Each wing of a small unmanned aircraft has a light web near its leading edge. It ties the upper skin to the lower and keeps the ribs upright. A metal tube farther aft takes the main bending out to x = 900.

Datum: wing root, chord plane; x outboard, y aft.

- The web's line runs from y = 32 at x = 0 to y = 152 at x = 1408.
- It ends against the root rib at x = 6 and the tip rib at x = 1402.
- Skins, 1 mm thick: outside at z = +20.8 and −13.3 at the root, +12.9 and −7.9 at the tip, straight between.
- Nine ribs, 3 mm thick, cross it in one piece at x = 60, 200, 360, 510, 660, 820, 990, 1160 and 1320. They keep their wood above z = 3.1.
- Shear at x = 900: about 33 N.
- Quantity: 60 a year.

A straight, tapered web with many slots is a laser job, and plywood bonds well to the ribs. It is 3 mm thick and sealed all over.

The upper and lower edges are straight, because the skins are straight along this line. At the front face they stay 0.15 mm inside the skins for glue. The edges are cut square and the skins draw apart toward the rear, so at the rear face the gap widens to as much as 0.8 mm above and 0.6 mm below. Thickened epoxy fills it; a thin glue would not.

Since the ribs keep their upper part, the web keeps its lower part: each slot is open at the top and has its floor at z = 3. The ribs then drop on from above and stand in their places while the glue sets.

The web crosses the ribs at 4.9°, so a slot of exactly 3 mm would jam. The slots are about 3.5 mm wide, and the ends stop slightly short of the two end ribs for the same reason.

The slots leave about 11.5 mm of depth at x = 900. There 33 N gives a peak shear of 1.5 × 33 / (3 × 11.5) = 1.4 MPa.

The part in FreeCAD (millimetres):

```python
"""Front spar. A tapered web between root and tip rib, with a half lap at each rib.
Built in its own frame: x runs along the web from the wing's root, y across its thickness from the middle, z up from the chord plane.
In the wing it is turned 4.9 degrees about z and starts at y = 32."""

import math
import FreeCAD as App
import Part
from FreeCAD import Vector

GLUE = 0.15
PLY = 6
WING_SPAN, WING_WALL = 1408, 1
WING_ROWS = (0, 0, 266, 25, 16, 1), (WING_SPAN, 130, 316, 15.5, 9.5, 1)
FRONT_SPAR_AT = 0.12
FRONT_SPAR_T, RIB_T, LAP_Z = 3, 3, 3
RIBS = (60, 200, 360, 510, 660, 820, 990, 1160, 1320)


def block(x0, x1, y0, y1, z0, z1):
    """A box between its faces."""
    return Part.makeBox(x1 - x0, y1 - y0, z1 - z0, Vector(x0, y0, z0))


def across(corners, y0, y1):
    """A polygon in x and z, extruded along y."""
    points = [Vector(x, y0, z) for x, z in corners]
    return Part.Face(Part.makePolygon(points + points[:1])).extrude(Vector(0, y1 - y0, 0))


class Skin:
    """A surface of aerofoils along x. side is 1 above the chord plane and -1 below; a runs from the leading edge (0) to the trailing edge (1)."""

    def __init__(self, row):
        self.row = row

    def chord(self, x, share):
        lead, trail = self.row(x)[1:3]
        return lead + share * (trail - lead)

    def outside(self, x, a, side):
        top, bottom, crest = self.row(x)[3:]
        s = a * a / (a * a + crest * (1 - a * a))
        thickness = 2.969 * math.sqrt(s) - 1.26 * s - 3.516 * s**2 + 2.843 * s**3 - 1.036 * s**4  # NACA four-digit form
        return x, self.chord(x, a * a), side * (math.copysign(1, a) * (top if side > 0 else bottom) * thickness + 0.4 * s)

    def normal(self, x, a, side):
        u, v = ([q - p for p, q in zip(self.outside(x - dx, a - da, side), self.outside(x + dx, a + da, side))] for dx, da in ((0.05, 0), (0, 0.001)))
        n = (u[1] * v[2] - u[2] * v[1], u[2] * v[0] - u[0] * v[2], u[0] * v[1] - u[1] * v[0])
        return [side * c / math.hypot(*n) for c in n]

    def point(self, x, a, side, depth=0):
        return tuple(p - depth * n for p, n in zip(self.outside(x, a, side), self.normal(x, a, side)))

    def place(self, x, y):
        lead, trail = self.row(x)[1:3]
        return math.sqrt(max(y - lead, 0) / (trail - lead))

    def height(self, x, y, side, depth=0):
        """z of the surface that lies depth inside the skin."""
        u, v = x, y
        for _ in range(8 if depth else 0):
            n = self.normal(u, self.place(u, v), side)
            u, v = x + depth * n[0], y + depth * n[1]
        return self.point(u, self.place(u, v), side, depth)[2]

    def least(self, spots, side, depth):
        return side * min(side * self.height(x, y, side, depth) for x, y in spots)


def tapered(root, tip):
    return lambda x: [a + (b - a) * x / tip[0] for a, b in zip(root, tip)]


WING = Skin(tapered(*WING_ROWS))
IN_WING = WING_WALL + GLUE
WING_ROOT_RIB, WING_TIP_RIB = (0, PLY), (WING_SPAN - PLY, WING_SPAN)


def spar_frame(share):
    start, end = WING.chord(0, share), WING.chord(WING_SPAN, share)
    return App.Placement(Vector(0, start, 0), App.Rotation(Vector(0, 0, 1), math.degrees(math.atan2(end - start, WING_SPAN))))


thick, lap, place = FRONT_SPAR_T, LAP_Z, spar_frame(FRONT_SPAR_AT)
slant = place.Rotation.multVec(Vector(1, 0, 0))
skew = thick / 2 * slant.y + 0.05
x0, x1 = WING_ROOT_RIB[1] / slant.x + skew, WING_TIP_RIB[0] / slant.x - skew


def z(x, side):
    spots = [place.multVec(Vector(x, k * thick / 2, 0)) for k in (-1, 0, 1)]
    return WING.least([(p.x, p.y) for p in spots], side, IN_WING)


web = across([(x0, z(x0, -1)), (x1, z(x1, -1)), (x1, z(x1, 1)), (x0, z(x0, 1))], -thick / 2, thick / 2)
half_lap = RIB_T / 2 + skew + 0.05
laps = [block(x / slant.x - half_lap, x / slant.x + half_lap, -thick, thick, lap, 50) for x in RIBS]

result = web.cut(laps)
Part.show(result)
```
